A tailless drone needs an upright fin at its right wing tip for stability in yaw, standing at least 130 mm above the tip and reaching no more than 70 mm outward. It meets a flat tip face with a profile 142 mm long and 16 mm thick, in which there are two 4.1 mm holes for pins, 22 and 82 mm behind the leading edge, and a magnet of 8 × 3 mm at 64 mm, all three 1 mm above the chord plane; the last 44 mm of the profile are the end of the elevon, which stands 2 mm short of the face at rest and comes to about 1 mm from it at full throw, so nothing may reach inward past the face there; the fin should come off in a knock and push back on without tools. Air at 25 m/s presses on its side with about 6 N, every gram at the tip counts, it stands in full sun, and 100 are needed a year.

A fin that grows out of the wing's profile, bends upward and tapers is a sculpted, hollow shape. Powder printing in PA12 makes it in one piece, and the nylon gives a little in a knock. Paint protects it from the sun.

It leaves the tip straight, bends up through 78° on a 20 mm radius and runs on to a height of 156 mm, about 60 mm outward. The smooth bend avoids a sharp corner in the airflow. The chord falls from 142 to 64 mm, which keeps area and mass low near the top.

The wall is 1.1 mm, enough for 6 N. The first 12 mm stay solid round the fixings: two pin holes 10 mm deep and a 3 mm pocket for a second magnet, facing the one in the wing. The pins are glued in here and slide into the wing. A 6 mm hole in the root face lets the loose powder out of the hollow.

CAD program (FreeCAD, mm):

```python
"""Right winglet. x runs outward from the wing's tip face, y forward and z up from the chord plane; the leading edge meets the tip at y = -46."""

import math
import FreeCAD as App
import Part
from FreeCAD import Vector

SIDES = (1, -1)  # upper, lower
NOSE_LEAN = 0.02  # draft at the leading edge
WINGLET_STUB, WINGLET_R, WINGLET_CANT, WINGLET_WALL = 8, 20, 78, 1.1
WINGLET_ROWS = [(0, -46, -188, 9.3, 6.8), (18, -56, -195, 9, 6.6), (36, -70, -205, 8.4, 6.4), (100, -145, -255, 6.2, 5.2), (168, -229, -309, 4.2, 3.8), (179, -254, -318, 2.6, 2.4)]  # by the length along it
TIP_PIN_Y, TIP_PIN_D, TIP_MAGNET_Y, TIP_DRAIN_Y, TIP_Z = (-68, -128), 4, -110, -94, 1
TIP_HOLES = [*((y, TIP_PIN_D + 0.1) for y in TIP_PIN_Y), (TIP_MAGNET_Y, 8.1)]
Y = Vector(0, 1, 0)


def sin(angle):
    return math.sin(math.radians(angle))


def cos(angle):
    return math.cos(math.radians(angle))


def rod(d, start, end):
    """A round pin from one point to another."""
    run = Vector(end) - Vector(start)
    return Part.makeCylinder(d / 2, run.Length, Vector(start), run)


def blend(rows, x):
    """The row at station x, on curves that pass through the rows and never overshoot them."""
    rates = [[(v - u) / (b[0] - a[0]) for u, v in zip(a, b)] for a, b in zip(rows, rows[1:])]
    slopes = [rates[0], *([2 * p * q / (p + q) if p * q > 0 else 0 for p, q in zip(a, b)] for a, b in zip(rates, rates[1:])), rates[-1]]
    k = min(max(sum(row[0] <= x for row in rows), 1), len(rows) - 1) - 1
    h = rows[k + 1][0] - rows[k][0]
    t = (x - rows[k][0]) / h
    return [(1 + 2 * t) * (1 - t) ** 2 * a + t * (1 - t) ** 2 * h * p + t * t * (3 - 2 * t) * b + t * t * (t - 1) * h * q for a, b, p, q in zip(rows[k], rows[k + 1], slopes[k], slopes[k + 1])][1:]


def foil(row, u, side):
    """A point (y, z) on the upper (1) or lower (-1) side of a four-digit wing section; u runs from 0 at the nose to 1 at the tail."""
    nose, tail, up, down = row
    fullness = 2.969 * u - 1.26 * u**2 - 3.516 * u**4 + 2.843 * u**6 - 1.036 * u**8
    return nose - (nose - tail) * (u * u + NOSE_LEAN * u) / (1 + NOSE_LEAN), (up if side > 0 else -down) * fullness


def spline(points):
    """A curve through the points, evenly spaced in its parameter."""
    curve = Part.BSplineCurve()
    curve.interpolate(Points=points, Parameters=[float(k) for k in range(len(points))])
    return curve


def between(first, second):
    return Part.Wire([
        first.toShape(),
        Part.LineSegment(first.EndPoint, second.EndPoint).toShape(),
        second.toShape(),
        Part.LineSegment(second.StartPoint, first.StartPoint).toShape(),
    ])


def winglet_plane(s):
    """The plane square to the winglet, s along it: its x runs forward, its y to the upper side."""
    arc = WINGLET_R * math.radians(WINGLET_CANT)
    angle = WINGLET_CANT * min(max(s - WINGLET_STUB, 0) / arc, 1)
    run = max(s - WINGLET_STUB - arc, 0)
    origin = Vector(min(s, WINGLET_STUB) + WINGLET_R * sin(angle) + run * cos(angle), 0, WINGLET_R * (1 - cos(angle)) + run * sin(angle))
    return App.Placement(origin, App.Rotation(Y, Vector(-sin(angle), 0, cos(angle)), Vector(cos(angle), 0, sin(angle)), "ZXY"))


def make_right_winglet():
    stations = (0, 6, 12, 18, 24, 30, 36, 44, 56, 74, 100, 126, 148, 162, 172, WINGLET_ROWS[-1][0])

    def point(s, u, side, wall=0):
        y, z = foil(blend(WINGLET_ROWS, s), u, side)
        return winglet_plane(s).multVec(Vector(y, z + side * (0.55 * u * u - wall), 0))

    def outside(s):
        curve = spline([point(s, abs(k) / 12, 1 if k > 0 else -1) for k in range(12, -13, -1)])
        return Part.Wire([curve.toShape(), Part.LineSegment(curve.EndPoint, curve.StartPoint).toShape()])

    def inside(s):
        return between(*(spline([point(s, 0.16 + 0.1 * k, side, WINGLET_WALL) for k in range(9)]) for side in SIDES))

    winglet = Part.makeLoft([outside(s) for s in stations], True, False, False, 8)
    winglet = winglet.cut(Part.makeLoft([inside(s) for s in stations[2:-2]], True, False, False, 8))
    for y, d, deep in (*((y, d, 3 if y == TIP_MAGNET_Y else 10) for y, d in TIP_HOLES), (TIP_DRAIN_Y, 6, 15)):
        winglet = winglet.cut(rod(d, (-1, y, TIP_Z), (deep, y, TIP_Z)))
    return winglet


result = make_right_winglet()
Part.show(result)
```
